This is the emergency stop on top of a robot mower: a hand strikes it anywhere and two magnets must go down. We need 30,000 a year, for sun and rain.

Datum: the hinge axis, along y; x forward, z up, in mm.

- Deck opening 44 × 76, centred at x = 57; deck from z = 2 to 5, with a rim up to 7; over the hinge it is raised, from z = 10 to 13. The cap must stand clear above it and not lift out.
- Hinge: two forks at y = ±26.4, each 3 wide, with slots 4.4 wide whose floor is at z = -2. Deck ribs at y = ±18 end at z = 2.3.
- Travel 5°.
- Two springs at x = 57, y = ±23, outside 11, wire 0.7, stand on a floor at z = -15. They are 26.8 long at rest and give 5 N together, 8 N when down. Inside each, a seat 8.6 across rises 3.
- Two magnets, 5 × 3, at x = 57, y = ±4, lower faces at z = -9.5 at rest.

A plain plunger could cock when struck at a corner. A hinge bar 60 mm long, lying in both forks, makes the whole cap turn together: 5° lowers its middle by 57 × sin 5° = 5 mm, and both magnets with it.

Red ASA keeps its colour outdoors and is injection moulded in one piece with bar, arms, spring guides and magnet boss. The mould parts through the middle of the 4 mm bar. Its lower half is round, where it turns in the slots; its upper half is tapered to leave the mould.

The cap is 42 × 74 mm and rises 9 mm above the deck, with a broad chamfer for the palm. Walls and roof are about 2.2 mm. A flange 82 mm long catches 3 mm under the deck on each side and hides the gate. The spring guides are cut at the 5° angle, so they land flat on the seats and take the blow there.

The model, in build123d:

```python
"""Stop cap. It swings on a bar under the deck, so that a blow on any part of it takes the magnets all the way down.

Drawn in the mower's coordinates: the hinge axis, which is the brief's datum, lies at x = -154, z = 233."""

import math
from build123d import *

STOP_PIVOT, STOP_SWING = (-154, 0, 233), 5
WALL = 3
DRAFT = 1.5
GLUE = 0.1
DECK_Z = 238
STOP_X, STOP_SIZE, STOP_R, STOP_RISE = -97, (42, 74), 8, 9
HUMP_Z = 218
STOP_ARM_Y, STOP_ARM_T, STOP_BAR_D = 23, 3, 4
STOP_GUIDE_D = 7.2
STOP_SEAT = (8.6, 4.2, 3)
STOP_MAGNET_Y, STOP_MAGNET_Z = 4, HUMP_Z + 5.5
SMALL_MAGNET = (5, 3)


def run(height, draft=DRAFT):
    """How far a drafted wall leans over its height."""
    return abs(height) * math.tan(math.radians(draft))


def peg(d, root, tip, at=(0, 0), draft=1.0):
    """A round boss or core pin along z: d at its tip, thicker toward its root."""
    plane, length = Plane((at[0], at[1], root), x_dir=(1, 0, 0), z_dir=(0, 0, tip - root)), abs(tip - root)
    return Solid.make_cone(d / 2 + run(length, draft), d / 2, length, plane) if draft else Solid.make_cylinder(d / 2, length, plane)


def rod(d, z0, z1, at=(0, 0)):
    return peg(d, z0, z1, at, 0)


def outline(x0, x1, y0, y1, r=0, grow=0):
    """A rectangle with round corners, as a face on z = 0."""
    with BuildSketch() as sketch:
        with Locations(((x0 + x1) / 2, (y0 + y1) / 2)):
            size = x1 - x0 + 2 * grow, y1 - y0 + 2 * grow
            RectangleRounded(*size, r + grow) if r and r + grow > 0 else Rectangle(*size)
    return sketch.face()


def centred(size, r=0, at=(0, 0), grow=0):
    return outline(at[0] - size[0] / 2, at[0] + size[0] / 2, at[1] - size[1] / 2, at[1] + size[1] / 2, r, grow)


def drafted(face, root, tip, draft=DRAFT):
    """The face, lying at the level root, drawn to the level tip and narrowing on the way."""
    if draft and tip < root:
        return drafted(face, -root, -tip, draft).mirror(Plane.XY)
    face = Pos(0, 0, root) * (face if face.normal_at().Z * (tip - root) > 0 else -face)
    return Solid.extrude_taper(face, (0, 0, tip - root), draft) if draft else Solid.extrude(face, (0, 0, tip - root))


def rib(a, b, root, tip, thick=1.8):
    """A drafted rib from the spot a to the spot b."""
    angle = math.degrees(math.atan2(b[1] - a[1], b[0] - a[0]))
    return Pos(a[0], a[1]) * Rot(0, 0, angle) * drafted(outline(0, math.dist(a[:2], b[:2]), -thick / 2, thick / 2), root, tip, 0.6)


def lofted(faces, ruled=True):
    return Solid.make_loft([f.outer_wire() for f in faces], ruled)


def join(*solids):
    add(list(solids))


def cut(*solids):
    add(list(solids), mode=Mode.SUBTRACT)


def sharp_edges(solid, where, side=1):
    """The solid's sharp inside corners, or with side -1 its outside edges, of those whose middle lies where asked."""
    sides = {}
    for face in solid.faces():
        for edge in face.edges():
            if edge.length > 1e-3 and where(edge @ 0.5):
                sides.setdefault(edge, []).append((normal := face.normal_at(edge @ 0.5), normal.cross(edge % 0.5)))
    return [edge for edge, pair in sides.items() if len(pair) == 2 and pair[0][0].get_angle(pair[1][0]) > 20 and side * pair[0][1].dot(pair[1][0]) > 0]


def cove(piece, radius, where=lambda middle: True):
    """Rounds the inside corners of the piece being built."""
    fillet(sharp_edges(piece.part, where), radius)


def on(*levels):
    return lambda middle: any(abs(middle.Z - z) < 0.01 for z in levels)


top, flange, (pivot, _, level) = DECK_Z + STOP_RISE, DECK_Z - WALL, STOP_PIVOT
back, roof, (_, seat_bore, seat_h) = STOP_X - STOP_SIZE[0] / 2, top - 2.2, STOP_SEAT
section = lambda grow, z: Pos(0, 0, z) * centred(STOP_SIZE, STOP_R, (STOP_X, 0), grow)
landing = Plane(Pos(STOP_PIVOT) * Rot(0, -STOP_SWING, 0) * Pos(0, 0, HUMP_Z + seat_h - level))
r, reach = STOP_BAR_D / 2, STOP_ARM_Y + 7
with BuildPart() as cap:
    join(lofted([section(0.2, level), section(0, top - 6), section(-1, top - 3.8), section(-5, top)]))
    join(drafted(centred((STOP_SIZE[0] - 18, STOP_SIZE[1] + 8), 2, (STOP_X, 0)), level, flange, 2))
    cove(cap, 0.6, on(flange))
    cut(lofted([section(-2, level), section(-2.2, top - 6.5), section(-2.9, top - 5.1), section(-5.9, roof)]))
    cove(cap, 2, lambda p: p.Z > flange + 1)
    # Arms and bar, guides of the springs and the magnets' boss
    journal = (Pos(STOP_PIVOT) * Rot(90, 0, 0) * rod(STOP_BAR_D, -reach, reach)).split(Plane.XY.offset(level), Keep.BOTTOM)
    join(journal & drafted(centred((4 * r, 2 * reach), 0, (pivot, 0)), level, level - 2 * r, 3), drafted(centred((2 * r, 2 * reach), 0, (pivot, 0)), level, level + r, 20))
    for y in (-STOP_ARM_Y, STOP_ARM_Y):
        arm = outline(pivot, back + 1.5, y - STOP_ARM_T / 2, y + STOP_ARM_T / 2)
        join(drafted(arm, level, level + 1.6, 1), drafted(arm, level, level - 7, 1).split(Plane((pivot + 12, 0, level - 7), z_dir=(0.5, 0, 1))))
        join(rib((back + 0.8, y), (STOP_X - 7.5, y), roof + 0.2, level - 7, STOP_ARM_T + 0.4).split(Plane((back + 2, 0, top - 4.4), z_dir=(-1, 0, 1)), Keep.BOTTOM))
        join(peg(STOP_GUIDE_D, roof, HUMP_Z, (STOP_X, y), 0.8).split(landing))
    join(drafted(centred((8, 2 * STOP_MAGNET_Y + 8), 3.8, (STOP_X, 0)), roof, STOP_MAGNET_Z, 0.6))
    cut(drafted(centred((4, 2 * STOP_MAGNET_Y + 4), 1.8, (STOP_X, 0)), STOP_MAGNET_Z, roof, 0.6), *(peg(seat_bore, HUMP_Z, roof, (STOP_X, y), 0.8) for y in (-STOP_ARM_Y, STOP_ARM_Y)))
    cove(cap, 0.8, lambda p: p.Z > flange + 0.5)
    cut(*(rod(SMALL_MAGNET[0] + GLUE, STOP_MAGNET_Z, STOP_MAGNET_Z + SMALL_MAGNET[1], (STOP_X, y)) for y in (-STOP_MAGNET_Y, STOP_MAGNET_Y)))

result = cap.part
```
